- Carries and guides a slide-in battery in a mobile robot.
- Datum: the battery's rear face x 0, centre line y 0, underside z 0; it slides in from +x.
- Battery: 188 long, 330 wide, 118 high, 14 kg, on skids 4 high and 14 wide at y ±90 and ±155.
- Supports: M6 posts at (12, ±52) and (140, ±130), cut to suit.
- Connector behind the battery, axis at z 16: nose 32 x 14, which must float 1 mm each way; two M4 screws at y ±24, put in from behind.
- Two locating pins at y ±110, z 16, with collars 2 thick behind the battery, each held by an M5 screw from behind.
- A front plate at x 190 closes the bay: M5 screws at y 0 and ±110, z -13.
- Braking at 1 m/s². 1,000 a year.

The battery must find its plug blind, so the tray is mainly a guide. One blank of 2 mm galvanised sheet is laser cut and bent on all four edges.

The sides stand 35 mm above the floor and leave 0.4 mm of play beside the battery. The locating pins then take over. The front edge bends down, not up, so the battery slides in over a rounded lip. The same flange takes the front plate's three screws in clinch nuts, because 2 mm of sheet is too thin for an M5 thread.

The back edge carries the connector and the pins. Its window is 34 x 16, to give the nose its 1 mm of float, and clinch nuts take the M4 screws. The window's corners have a radius of 1, which leaves that 1 mm in every direction. A radius of 2 would stop the nose's square corners after 0.7 mm up or sideways and 0.6 mm diagonally.

Four 6.6 holes sit over the posts, between the skids. Low M6 heads, 3.3 high, stay under the battery there. The bent edges stop short of each other at the corners, so nothing needs welding.

The model, in CadQuery:

```python
"""Battery tray, drawn where it lies in the robot: the brief's datum is at (230, 0, 138), with x and z the same way."""

import cadquery as cq

DECK_Z = 46
HATCH_Z = 116
RETAINER_X = 420
FRONT_CASTER_Y = 130
BATTERY_X0 = 230
BATTERY_HALF = 165
BATTERY_POST_L = 90
BATTERY_PLAY = 0.4
BATTERY_POST_XS = (242, 370)
BATTERY_POST_Y = 52
TRAY_EDGE, INLET_Y, INLET_Z, INLET_NOSE, INLET_PITCH = 36, 0, 154, (32, 14, 10), 48  # the battery plugs in as it slides home
LOCATOR_PITCH = 220
RETAINER_SCREWS = [(y, 125) for y in (-110, 0, 110)]
SHEET = 2
MID = SHEET / 2
CLEAR = {3: 3.4, 4: 4.5, 5: 5.5, 6: 6.6, 8: 9, 10: 11}
CLINCH = {4: (5.4, 7.9), 5: (6.4, 8.7)}  # self-clinching nuts: hole, body
BEND_IN, BEND_OUT = SHEET, 2 * SHEET  # an inside radius of one thickness


def grid(dx, dy, x=0, y=0):
    return [(x + sx * dx / 2, y + sy * dy / 2) for sx in ((1, -1) if dx else (0,)) for sy in ((1, -1) if dy else (0,))]


BATTERY_POSTS, BATTERY_SPACERS = grid(0, 2 * BATTERY_POST_Y, BATTERY_POST_XS[0]), grid(0, 2 * FRONT_CASTER_Y, BATTERY_POST_XS[1])
TRAY_Z, TRAY_BACK = DECK_Z + BATTERY_POST_L, BATTERY_X0 - 2 * SHEET
INLET_SCREWS, LOCATORS = (grid(pitch, 0, INLET_Y, INLET_Z) for pitch in (INLET_PITCH, LOCATOR_PITCH))

floor, rear, front, side = TRAY_Z + MID, TRAY_BACK + MID, RETAINER_X - MID, BATTERY_HALF + BATTERY_PLAY + MID
top = floor + TRAY_EDGE

# floor with the rear edge up and the front edge down
lengthwise = (
    cq.Workplane("XZ")
    .moveTo(rear - MID, top)
    .lineTo(rear - MID, floor - MID + BEND_OUT)
    .tangentArcPoint((BEND_OUT, -BEND_OUT))
    .lineTo(front - MID - BEND_IN, floor - MID)
    .tangentArcPoint((BEND_IN, -BEND_IN))
    .lineTo(front - MID, HATCH_Z + 1)
    .lineTo(front + MID, HATCH_Z + 1)
    .lineTo(front + MID, floor + MID - BEND_OUT)
    .tangentArcPoint((-BEND_OUT, BEND_OUT))
    .lineTo(rear + MID + BEND_IN, floor + MID)
    .tangentArcPoint((-BEND_IN, BEND_IN))
    .lineTo(rear + MID, top)
    .close()
    .extrude(BATTERY_HALF - 6, both=True)
)

# floor with both side edges up
crosswise = (
    cq.Workplane("YZ", origin=(rear + 8, 0, 0))
    .moveTo(-side - MID, top)
    .lineTo(-side - MID, floor - MID + BEND_OUT)
    .tangentArcPoint((BEND_OUT, -BEND_OUT))
    .lineTo(side + MID - BEND_OUT, floor - MID)
    .tangentArcPoint((BEND_OUT, BEND_OUT))
    .lineTo(side + MID, top)
    .lineTo(side - MID, top)
    .lineTo(side - MID, floor + MID + BEND_IN)
    .tangentArcPoint((-BEND_IN, -BEND_IN))
    .lineTo(-side + MID + BEND_IN, floor + MID)
    .tangentArcPoint((-BEND_IN, BEND_IN))
    .lineTo(-side + MID, top)
    .close()
    .extrude(front - rear - 16)
)

floor_plane = cq.Workplane("XY", origin=(0, 0, TRAY_Z))
front_plane = cq.Workplane("YZ", origin=(RETAINER_X - SHEET, 0, 0))
rear_plane = cq.Workplane("YZ", origin=(TRAY_BACK, 0, 0))

tray = (
    lengthwise.union(crosswise)
    .cut(floor_plane.pushPoints(BATTERY_POSTS + BATTERY_SPACERS).circle(CLEAR[6] / 2).extrude(SHEET))
    .cut(front_plane.pushPoints(RETAINER_SCREWS).circle(CLINCH[5][0] / 2).extrude(SHEET))
    .cut(rear_plane.pushPoints(INLET_SCREWS).circle(CLINCH[4][0] / 2).extrude(SHEET))
    .cut(rear_plane.pushPoints(LOCATORS).circle(CLEAR[5] / 2).extrude(SHEET))
    .cut(
        rear_plane.center(INLET_Y, INLET_Z)
        .rect(INLET_NOSE[0] + 2, INLET_NOSE[1] + 2)
        .extrude(SHEET)
        .edges("|X")
        .fillet(1)  # a larger radius would stop the nose's square corners short of 1 mm
    )
)

result = tray
```
